Design the latch lever of a robot tool changer, 720 a year. Take the pivot as datum, x outward and y toward the tool.

It turns on an 11.99 mm pin in a slot 20 mm wide, with its floor at y -25. The tool hangs on a hardened 12 mm dowel at x 19.5, y -21.3. Released, nothing may reach past x 12.5, where the tool slides by. A driver works the inner end: its pressing edge starts at x -28, y 12.7 and is rounded R6 from there toward the pivot, its lifting face at y 1.5 ends at x -17.5 in an R3 edge, and both move 20 mm toward -y to lock. The driver leaves room to x -33.5.

The driver gives about 1.2 kN. The lever must draw the tool in from 1 mm away, then hold 24.5 kN along y without help from the driver. If it backs off, the tool may sink 0.5 mm at most. Assume grease, a friction of 0.1 and some dust.

All the work happens in one plane, so the cam is a flat profile, milled from O1, hardened, then ground in the bore, on both sides and on the locking flank. At 19.85 mm it fills the slot but for 0.15, which gives the longest line on the dowel.

The flank is an R23.1 arc centred 2.25 mm off the pivot. The dowel's push then has an arm of 2.2 mm against 2.9 of friction, so it locks itself. The push lies about 43 degrees from the x axis, so 24.5 kN becomes 36 kN on the flank and about 3.7 GPa, just under the 4 GPa that would dent it.

An R23 ramp draws the tool in. Behind it an R2 lip and an R6.5 hollow catch the dowel if the cam backs off, with 0.33 mm of sink. The tail's top slopes 10 degrees under the pressing edge, and its R2.2 nose takes the lifting face late in the swing, where the lever is longest.

CAD program (CadQuery, mm):

```python
"""Cam."""

import math
import cadquery as cq

LEAD = 0.5  # chamfer at both ends of the bore
CAM_W = 19.85
CAM_BORE = 12.02
CAM_OUTER, CAM_HEEL, CAM_TOE, CAM_HEEL_R, CAM_RIDGE_R = 10.5, 14.8, -19.4, 3, 8
TAIL_TOP, TAIL_TOP_TILT = 17.1, 10  # the face that the driver's pressing edge meets: distance from the pivot, slope
TAIL_L, TAIL_NOSE_R, TAIL_UNDER_TILT = 26.5, 2.2, 32  # from 32 degrees of swing on, the driver's lifting face takes the nose, with the longest lever
CAM_BACK, CAM_NECK_R, CAM_EDGE_R = -12, 6, 1.5
RAMP_R, LIP_R = 23, 2
FLANK_R, FLANK_OFFSET = 23.1, 2.25  # an eccentric arc that greased friction (an arm of 2.9) still locks
FLANK_FOOT, FLANK_TIP = 284, 250  # angles about its centre
LOBE_HOLLOW_R, LOBE_HOLLOW_WRAP = 6.5, 15


def polar(r, angle):
    return cq.Vector(r * math.cos(math.radians(angle)), r * math.sin(math.radians(angle)))


def cam_body():
    top, under = math.radians(TAIL_TOP_TILT), math.radians(TAIL_UNDER_TILT)
    across, along = cq.Vector(-math.sin(top), math.cos(top)), cq.Vector(-math.cos(top), -math.sin(top))
    nose = across * (TAIL_TOP - TAIL_NOSE_R) + along * TAIL_L
    nose_top = nose + across * TAIL_NOSE_R
    nose_under = nose + cq.Vector(-math.sin(under), -math.cos(under)) * TAIL_NOSE_R
    neck = cq.Vector(CAM_BACK, nose_under.y - (CAM_BACK - nose_under.x) * math.tan(under))
    ridge = cq.Vector(0, TAIL_TOP / math.cos(top))
    heel, toe = cq.Vector(CAM_OUTER, CAM_HEEL), cq.Vector(CAM_OUTER, CAM_TOE)
    centre = cq.Vector(-FLANK_OFFSET, 0)
    foot, tip = (centre + polar(FLANK_R, a) for a in (FLANK_FOOT, FLANK_TIP))
    lip = centre + polar(FLANK_R + LOBE_HOLLOW_R, FLANK_FOOT) - polar(LOBE_HOLLOW_R, FLANK_FOOT - LOBE_HOLLOW_WRAP)
    body = (
        cq.Workplane("XY")
        .workplane(offset=-CAM_W / 2)
        .moveTo(nose_top.x, nose_top.y)
        .lineTo(ridge.x, ridge.y)
        .lineTo(heel.x, heel.y)
        .lineTo(toe.x, toe.y)
        .radiusArc((lip.x, lip.y), RAMP_R)
        .radiusArc((foot.x, foot.y), -LOBE_HOLLOW_R)
        .radiusArc((tip.x, tip.y), FLANK_R)
        .lineTo(neck.x, neck.y)
        .lineTo(nose_under.x, nose_under.y)
        .radiusArc((nose_top.x, nose_top.y), TAIL_NOSE_R)
        .close()
        .extrude(CAM_W)
    )
    for corner, radius in ((ridge, CAM_RIDGE_R), (heel, CAM_HEEL_R), (neck, CAM_NECK_R), (toe, CAM_EDGE_R), (lip, LIP_R), (tip, CAM_EDGE_R)):
        body = body.edges("|Z").edges(cq.selectors.NearestToPointSelector((corner.x, corner.y, 0))).fillet(radius)
    return body


cam = (
    cam_body()
    .faces(">Z")
    .workplane(origin=(0, 0, 0))
    .hole(CAM_BORE)
    .edges(cq.selectors.BoxSelector((-1, -1, -CAM_W), (1, 1, CAM_W)))
    .chamfer(LEAD)
)

result = cam
```
